Each wheel hub of a 370 kg outdoor sweeping robot turns on two sealed ball bearings on a fixed axle. One nut clamps both inner rings along the axle. Something must keep those rings apart, or the nut would load the balls sideways.

- Axle: 24.98 diameter.
- Bearings: bore 25, inner ring 33.6 outside, width 15.
- The hub's shoulders hold the outer rings' inner faces 80.0 apart; the inner rings must stand at the same distance.
- The hub turns round the part with a 46 bore.
- Clamping force: up to 20 kN, with the nut at 80 N m.
- Damp gets in at assembly and service.
- Three wheels a machine, so 600 a year.

This is a tube in pure compression whose length is what counts, so I turn it from S235 bar and face both ends parallel at 80.0, the distance of the hub's shoulders. Then the nut can be pulled tight without pressing the balls against their tracks.

The bore is 25.2, which slides over the 24.98 axle without guiding on it. The outside is 32: inside the 33.6 of the inner ring, so the spacer can't rub on a seal, and 7 clear of the hub's bore all round. That leaves a ring of 305 mm². At 20 kN it sees 66 MPa, far below the 235 MPa at which mild steel yields, so nothing harder is needed. The edges are broken by 0.3 so no burr sits under a ring, and zinc plating keeps off rust.

The model, in FreeCAD:

```python
"""Hub spacer."""

import FreeCAD as App
import Part
from FreeCAD import Vector

HUB_HALF = 55
BEARINGS = {6205: (25, 33.6, 52, 15), 6004: (20, 27, 42, 12)}  # bore, inner ring, outside, width

HUB_SEAT = HUB_HALF - BEARINGS[6205][3]


def bush_section(outside, bore, length, edge=0.3):
    """Half the section of a turned bush along z, its corners broken."""
    ro, ri = outside / 2, bore / 2
    points = [
        Vector(ri + edge, 0, 0),
        Vector(ro - edge, 0, 0),
        Vector(ro, 0, edge),
        Vector(ro, 0, length - edge),
        Vector(ro - edge, 0, length),
        Vector(ri + edge, 0, length),
        Vector(ri, 0, length - edge),
        Vector(ri, 0, edge),
    ]
    return Part.Face(Part.makePolygon(points + points[:1]))


def hub_spacer_section():
    return bush_section(32, 25.2, 2 * HUB_SEAT)


section = hub_spacer_section()

result = section.revolve(Vector(0, 0, 0), Vector(0, 0, 1), 360)
Part.show(result)
```
